This is for the legs of a parts washer whose tank floor is 610 mm above the ground. At the top, each leg wraps round the outside of a welded corner bracket. The bracket's bend leaves the leg nothing above 606 mm. A storage shelf ties the four legs together lower down.

Heights are from the ground, distances from the leg's outer corner, the same on both faces. M6 screws join the bracket at 588 mm height, 22 and 62 mm from the corner. One more joins the shelf at 269 mm height, 42 mm from the corner. The welded brackets may be a few millimetres out of place sideways.

The load is 500 N a leg, or 1,000 N if the floor is uneven. The floor is concrete and often wet. We build 4,000 washers a year with four legs each.

Two faces at right angles already have the screws, so the leg is a plain angle. Its section of about 228 mm², or 144 mm² across the top slots, sees under 10 MPa from 1,000 N. The gauge of 1.5 mm DC01 is ample for the thrust and gives stiff faces. At 16,000 a year it is stamped and powder coated.

The faces are 77 mm wide, which leaves 8 mm beyond the outermost slot. The slots are 7 x 14 mm and lie level. They take up sideways errors of the welded tank, while height is held to the coarse clearance of an M6 screw.

At the bottom both faces turn in 12 mm, so the leg stands on flats and not on cut edges. The flats' corners are cut back 8 mm so that they don't overlap. The leg is symmetrical about its corner, so one shape fits all four places.

The part in OpenSCAD (millimetres):

```openscad
// Leg. It lies on one face, with its corner along x and its foot at x = 0.

$fn = 96;

LEG_T = 1.5;
PLATE = 2;
M6_HOLE = 7;
LEG_H = 610;
LEG_W = 77;
LEG_R = 3;
FOOT = 12;
TOP_SCREWS = [22, 62];
TOP_SCREW_Z = 588;
SHELF_SCREW = 42;
SHELF_SCREW_Z = 269;
SLOT_L = 14;

bend = 2 * LEG_T;
heel = LEG_R + LEG_T + 2;
top = LEG_H - 2 * PLATE;
eps = 0.01;

// A square with its corner at the origin rounded.
module rounded_corner(size, r) {
    hull() {
        translate([r, r]) circle(r);
        translate([r, 0]) square([size - r, size]);
        translate([0, r]) square([size, size - r]);
    }
}

// A length of bent sheet of gauge t and inside radius r, with both flanges as wide as size.
module fold(size, t, length, r) {
    linear_extrude(length)
        difference() {
            rounded_corner(size, r + t);
            translate([t, t]) rounded_corner(size, r);
        }
}

module foot() {
    c = FOOT - bend - 1;
    width = LEG_W - heel;
    translate([0, heel, 0])
        difference() {
            translate([0, width, 0])
                rotate([90, 0, 0])
                    fold(FOOT, LEG_T, width, LEG_T);
            // chamfers on the free corners of the upright flange
            translate([-eps, 0, 0])
                rotate([90, 0, 90])
                    linear_extrude(LEG_T + 2 * eps) {
                        polygon([
                            [-eps, FOOT - c - eps],
                            [c + eps, FOOT + eps],
                            [-eps, FOOT + eps]
                        ]);
                        polygon([
                            [width + eps, FOOT - c - eps],
                            [width + eps, FOOT + eps],
                            [width - c - eps, FOOT + eps]
                        ]);
                    }
        }
}

module slots() {
    translate([0, 0, -eps])
        linear_extrude(LEG_T + 2 * eps)
            for (p = [[SHELF_SCREW_Z, SHELF_SCREW], for (y = TOP_SCREWS) [TOP_SCREW_Z, y]])
                translate(p)
                    hull()
                        for (s = [-1, 1])
                            translate([0, s * (SLOT_L - M6_HOLE) / 2])
                                circle(d = M6_HOLE);
}

// The children on both faces of the leg: as drawn, and with y and z swapped.
module both_faces() {
    children();
    rotate([90, 0, 0]) mirror([0, 0, 1]) children();
}

difference() {
    union() {
        translate([bend, 0, 0])
            rotate([90, 0, 90])
                fold(LEG_W, LEG_T, top - bend, LEG_R);
        both_faces() foot();
    }
    both_faces() slots();
}
```
